An operator's platform, 1 m high, stands on pairs of round steel legs. Two of the pairs need a tie near the floor to stop the legs from spreading or swaying.

- Legs: tube 30 mm in diameter with a 3 mm wall, mild steel, upright, axes 880 mm apart.
- Height: the tie's axis lies 115 mm above the floor, square to both legs.
- Load: up to 600 N along its length, pushing or pulling. It isn't a step.
- It gets wet with oil and is swept round daily, so it should hold no dirt.
- The platform is welded up and painted as one.
- 24 a year.

A push along the tie could only make it buckle, so I check that first. A solid 20 mm bar, 850 mm long and taken as hinged at both ends, buckles at π² x 210,000 x 7,854 / 850² = 22.5 kN. The load is 0.6 kN.

Solid round bar in S235 suits the place as well. It has no open ends or ledges to collect oil and chips, and it needs nothing but two saw cuts.

The length is the distance between the axes less one leg diameter: 880 - 30 = 850 mm. The ends are cut square, not coped. At the sides of a 20 mm bar the round leg falls away by about 4 mm, and the weld fills that. The bar is painted with the rest of the platform.

CAD program (FreeCAD, mm):

```python
"""Cross brace, drawn upright: z runs along the bar, from the axis of one leg; in place it lies level."""

import FreeCAD as App
import Part
from FreeCAD import Vector

RAIL_D = 30
RAIL_Y = -2400
BRACE_D = 20
REAR_LEG_Y = -1520


def brace(length):
    """A rod between two legs whose axes are that far apart."""
    return Part.makeCylinder(BRACE_D / 2, length - RAIL_D, Vector(0, 0, RAIL_D / 2))


result = brace(REAR_LEG_Y - RAIL_Y)
Part.show(result)
```
